Design the push rod that bends the middle finger joint on a hand exoskeleton. It runs from a crowded hub pin to the saddle on the middle phalanx.

From the hub pin's axis:

- The hub pin is 2.96 mm in diameter. In its middle sits an upper link 8 mm wide, whose rounded end reaches 2.7 mm past the axis and swings. A slot in that link holds a rocker on the same pin, 4 mm wide and 3.4 mm deep, which runs forward and down. With the finger straight it lies 45° below the line to the saddle's pin, and it swings away as the finger bends. Outside, two rails stand 13 mm apart. This part must share the pin between link and rails.
- The saddle's pin, also 2.96 mm, is parallel and 29.0 mm away, between two ears 4.2 mm apart.
- The fingertip may resist with 13 N, 36 mm beyond the middle joint. The push acts at 15 mm from that joint at worst, so allow 35 N.

Three are fitted to each hand, which makes 450 a year.

The hub leaves 2.5 mm on each side, between the 8 mm link and the rails. The saddle leaves one gap of 4.2 mm in the middle. So the part is a fork at one end and a single stem at the other, milled from 6061.

The fork is 8.2 mm inside and 12.8 mm outside, giving 0.1 mm of play against each neighbour and cheeks of 2.3 mm. Its gap ends 4.5 mm from the axis, 1.8 mm beyond the link's end. The rocker needs that length too: with the finger straight it passes the lower edge of the gap's end, 1.6 mm below the pins' line, with 0.3 mm to spare. From there the sides taper to a stem 4 mm wide, which fits between the ears.

The stem is 3.6 mm deep, so 35 N gives 35 / 14.4 = 2.4 MPa. It reaches 1.6 mm below the pins' line and 2 mm above, so the push runs 0.2 mm off its middle. That adds 35 × 0.2 / 8.64 = 0.8 MPa at the lower face, only 3.2 MPa in all. Eyes of 2.7 mm radius leave 1.2 mm round the reamed 3 mm holes. The gap's inside corners are 1.6 mm in radius, so a 3 mm cutter can make them.

The model, in OpenSCAD:

```openscad
// Coupler. A fork on the hub pin whose stem pushes the second cradle's ears.

$fn = 96;

PIN = 3.0;  // reamed H7
EYE = 2.7;  // radius of a link's eye
CORNER = 1.6;
TONGUE = 4.0;
UPPER_W = 8.0;
RAIL_GAP = 13.0;

// Pivots, as (forward, up) from the front end of the actuator's tube
hub = [31.8, 1.7];    // the upper link's front
ears = [60.7, -0.1];  // the coupler on the second cradle

length = norm(ears - hub);
out = RAIL_GAP / 2 - 0.1;
inside = UPPER_W / 2 + 0.1;
stem = TONGUE / 2;

function unit(v) = v / norm(v);

// The arc that rounds the corner "here" between its two neighbours.
function rounded(before, here, after, radius, steps = 16) =
    let (
        back = unit(before - here),
        on = unit(after - here),
        half = acos(back * on) / 2,
        centre = here + unit(back + on) * radius / sin(half),
        start = here + back * radius / tan(half) - centre,
        a = atan2(start.y, start.x),
        sweep = sign(cross(-back, on)) * (180 - 2 * half)
    )
    [for (k = [0:steps])
        centre + radius * [cos(a + sweep * k / steps), sin(a + sweep * k / steps)]];

// The corners on the left of a plan, followed by those on its right.
function flanks(left) = concat(
    left,
    [for (k = [len(left) - 1:-1:0]) [left[k].x, -left[k].y]]
);

// A side view (x, z), extruded to both sides of the middle.
module across(width) {
    rotate([90, 0, 0])
        linear_extrude(width, center = true)
            children();
}

// Two eyes and the bar between them, with the notches rounded.
module side() {
    radius = 2.1;
    offset(r = -radius) offset(r = radius) {
        circle(EYE);
        translate([0, -1.6]) square([length, 3.6]);
        translate([length, 0]) circle(EYE);
    }
}

module plan() {
    rear = [-4, out];
    shoulder = [6, out];
    neck = [10.5, stem];
    front = [length + 4, stem];
    polygon(flanks(concat(
        [rear],
        rounded(rear, shoulder, neck, 3),
        rounded(shoulder, neck, front, 3),
        [front]
    )));
}

module slot() {
    offset(r = CORNER)
        translate([-8 + CORNER, -inside + CORNER])
            square([EYE + 1.8 + 8 - 2 * CORNER, 2 * (inside - CORNER)]);
}

module cross_holes(diameter, points) {
    for (point = points)
        across(100) translate(point) circle(d = diameter);
}

difference() {
    intersection() {
        across(2 * out + 2) side();
        linear_extrude(8, center = true) plan();
    }
    linear_extrude(8, center = true) slot();
    cross_holes(PIN, [[0, 0], [length, 0]]);
}
```
